A status lamp sits on a circuit board inside an instrument, and the user must see it as a lit bar on the front. This part brings the light out.

- Datum: the board's face, Z = 0, with the lamp at the centre.
- The lamp is a surface-mounted LED less than 2 mm high.
- The front wall lies from Z 4 to Z 6.5. It has a round-ended slot 7.8 x 2.5 mm above the lamp.
- The part goes in from behind, before the board is screwed down, and must not fall out of the front or press on the lamp.
- Its lit end should be level with the outer face.
- 0 to 50 °C; 4,000 a year.

Clear polycarbonate, injection moulded, carries the light and stands up to knocks at the front.

The stem is 7.5 x 2.2 mm, 0.15 mm clear of the slot on each side, and ends flush at Z 6.5. Behind it a flange of 4.4 x 11 mm, 1.5 mm thick, is too large for the slot, so the part cannot come out forwards.

Two feet, 2.5 mm high, stand on the board at the flange's ends. They leave a bay 7 mm long for the lamp and keep the flange off it. Wall and board hold the part between them, so it needs no glue or screw.

Stem, flange and feet have 1° of draft, away from a parting line at the flange.

CAD program (FreeCAD, mm):

```python
"""Light pipe. Stands on two feet over its LED."""

import math

import FreeCAD as App
import Part
from FreeCAD import Vector

WALL = 2.5
FACE = 33
INSIDE = FACE - WALL
PIPE_W = 2.2
PIPE_H = 7.5
KEYS_Z = 26.5
DRAFT = math.tan(math.radians(1))

high = INSIDE - KEYS_Z


def frustum(x, y, x2, y2, height, angle=90):
    """Centred x by y base, narrowing to x2 by y2; angle 90 rises, -90 hangs."""
    wedge = Part.makeWedge(
        -x / 2, 0, -y / 2, -y2 / 2, -x2 / 2,
        x / 2, height, y / 2, y2 / 2, x2 / 2,
    )
    wedge.rotate(Vector(0, 0, 0), Vector(1, 0, 0), angle)
    return wedge


inset = 2 * 1.5 * DRAFT
block = frustum(4.4, 11, 4.4 - inset, 11 - inset, 1.5)
block.translate(Vector(0, 0, high - 1.5))

inset = 2 * (high - 1.5) * DRAFT
feet = []
for y in (-4.5, 4.5):
    foot = frustum(4.4, 2, 4.4 - inset, 2 - inset, high - 1.5, -90)
    foot.translate(Vector(0, y, high - 1.5))
    feet.append(foot)

straight = PIPE_H - PIPE_W
top_w = PIPE_W - 2 * WALL * DRAFT
light = frustum(PIPE_W, straight, top_w, straight, WALL)
light.translate(Vector(0, 0, high))

# rounded ends of the light
end = Part.makeCone(
    PIPE_W / 2, top_w / 2, WALL,
    Vector(0, straight / 2, high), Vector(0, 0, 1), 180,
)
other_end = end.copy()
other_end.rotate(Vector(0, 0, 0), Vector(0, 0, 1), 180)
light = light.multiFuse([end, other_end])

result = block.multiFuse(feet + [light]).removeSplitter()
Part.show(result)
```
